The hollow foot of a robot arm is open below and must be closed against dust and splashes, also while the arm travels in its box. From the foot's underside, a recess 107 mm across goes 4.5 mm up to a ledge, where the room narrows to 103.5 mm; loose wires hang down to about 10 mm. The foot is later bolted flat onto a plate, so nothing may stand out below. A technician must be able to take the closure out for access to the wires. 6,000 feet are built each year.

A closure that holds itself needs no screws, and rubber seals as it grips. The lid is therefore a shallow EPDM cup, 108 mm across in the 107 mm recess, so its rim is squeezed by 0.5 mm all round.

The rim is 4.5 mm high and meets the ledge just as the underside comes flush, so the lid can neither go in too far nor lift the foot off its plate. Its 2.5 mm thickness gives the squeeze something to press on. A 0.8 mm chamfer leads it in.

The floor is also 2.5 mm, but it does not stay flat. A rubber disc this wide and thin buckles at about 0.1 mm of squeeze all round, and at 0.5 mm its middle bows by about 7 mm. Whoever fits the lid must therefore press its middle in until it snaps upward, where it stays; bowed down, it would stand out below until the arm's weight pressed it back. Its top then reaches about 9.5 mm, only just below the wires, which are loose and can rest on soft rubber. Once the foot is bolted down, the plate keeps the lid in.

The shape has no undercut, so a simple two-part compression mould makes it.

CAD program (CadQuery, mm):

```python
"""Foot lid."""

import cadquery as cq

LID_SEAT, LID_H, LID_T, LID_SQUEEZE = 53.5, 4.5, 2.5, 0.5  # the rubber lid that closes the underside

r = LID_SEAT + LID_SQUEEZE

result = (
    cq.Workplane("XZ")
    .polyline([
        (0, 0),
        (r - 0.3, 0),
        (r, 0.3),
        (r, LID_H - 0.8),
        (r - 0.8, LID_H),
        (r - LID_T, LID_H),
        (r - LID_T - 0.3, LID_T),
        (0, LID_T),
    ])
    .close()
    .revolve(360, (0, 0), (0, 1))
    .edges("%CIRCLE")
    .edges(cq.selectors.RadiusNthSelector(0))  # foot of the rim's inner wall
    .fillet(0.8)
)
```
